Two depth cameras look out of the front of an indoor robot, one along the floor and one up at table edges. They need a common mount that keeps their angle to each other.

Datum: the top of the floor plate, at the plane of the lower camera's back, on the middle line.

- Each camera is 90 by 25 by 25 mm and weighs 75 g. It has two M3 threads in its back, 45 mm apart and 4 mm deep.
- Lower camera: level, middle 48 mm up.
- Upper camera: tilted up 35 degrees, the middle of its back 8 mm behind the datum and 72.5 mm up.
- The plate has two 4.5 mm clearance holes, 18 mm either side of the middle and 22 mm behind the datum. M4 screws come from below, where no spanner reaches the other side.
- 600 a year.

The angle between the cameras is what counts, so both sit on one strip of 2 mm mild steel, laser-cut, bent twice and zinc-plated. One bend makes the foot and the other the 35 degree knee.

The knee is 61 mm up. The lower camera's top ends at 60.5 mm, just below it, and the upper camera begins 1.5 mm beyond it along the slope. The strip runs on 24 mm past the knee, which leaves 10 mm beyond the upper screws' centres.

Sheet of 2 mm suits the shallow threads: an M3 × 5 screw enters 3 mm of the 4 mm. A width of 54 mm leaves 2.8 mm outside each camera hole.

The foot is 30 mm long and runs backward, clear of the view. Its two 5.4 mm holes take clinch nuts, so the screws from below need no one to hold a nut.

The model, in FreeCAD:

```python
"""Camera bracket."""

import math
import FreeCAD as App
import Part
from FreeCAD import Vector

SIDES = (1, -1)  # the robot's left, its right


def sin(angle):
    return math.sin(math.radians(angle))


def cos(angle):
    return math.cos(math.radians(angle))


def tan(angle):
    return math.tan(math.radians(angle))


def pair(x, y=0):
    return [(i * x, y) for i in SIDES]


CLEAR = {3: 3.4, 4: 4.5, 5: 5.5, 6: 6.6}  # ISO 273 clearance holes
CLINCH = {3: (4.2, 6.3, 1.5), 4: (5.4, 7.9, 2), 5: (6.4, 8.7, 2)}  # hole, body, height
WALL = 3
CLEARANCE = 25
BOTTOM_T = 4
BOTTOM_Z = CLEARANCE + WALL
FLOOR_Z = BOTTOM_Z + BOTTOM_T
BRACKET_T = 2
DEPTH_Z = 80
DEPTH_HOLES = pair(22.5)
DEPTH_TILT, DEPTH_RISE = 35, 14  # the upper one, and its middle from the bracket's knee
CAMERA_BRACKET, CAMERA_LEAN, CAMERA_FEET = (54, 30, DEPTH_Z - FLOOR_Z + 13), 24, pair(18, 22)  # width, foot, height of the knee; length beyond it
ON_BRACKET = [
    App.Placement(Vector(0, 0, DEPTH_Z - FLOOR_Z), App.Rotation()),
    App.Placement(Vector(0, 0, CAMERA_BRACKET[2]), App.Rotation(Vector(1, 0, 0), -DEPTH_TILT))
    * App.Placement(Vector(0, 0, DEPTH_RISE), App.Rotation()),
]

(width, foot, knee), t = CAMERA_BRACKET, BRACKET_T
top, inner_knee = (CAMERA_LEAN * sin(DEPTH_TILT), knee + CAMERA_LEAN * cos(DEPTH_TILT)), (t, knee - t * tan(DEPTH_TILT / 2))

points = [(0, 0), (foot, 0), (foot, t), (t, t), inner_knee, (top[0] + t * cos(DEPTH_TILT), top[1] - t * sin(DEPTH_TILT)), top, (0, knee)]
profile = Part.makePolygon([Vector(-width / 2, y, z) for y, z in points + points[:1]])
bracket = Part.Face(profile).extrude(Vector(width, 0, 0))
for corner, r in (((t, t), t), ((0, 0), 2 * t), (inner_knee, t), ((0, knee), 2 * t)):
    middle = Vector(0, *corner)
    bracket = bracket.makeFillet(r, [e for e in bracket.Edges if e.CenterOfMass.distanceToPoint(middle) < 0.01])

holes = [Part.makeCylinder(CLINCH[4][0] / 2, 4 * t, Vector(x, y, -2 * t)) for x, y in CAMERA_FEET]
for place in ON_BRACKET:
    for x, z in DEPTH_HOLES:
        hole = Part.makeCylinder(CLEAR[3] / 2, 4 * t, Vector(x, -2 * t, z), Vector(0, 1, 0))
        holes.append(hole.transformed(place.toMatrix()))

result = bracket.cut(holes)
Part.show(result)
```
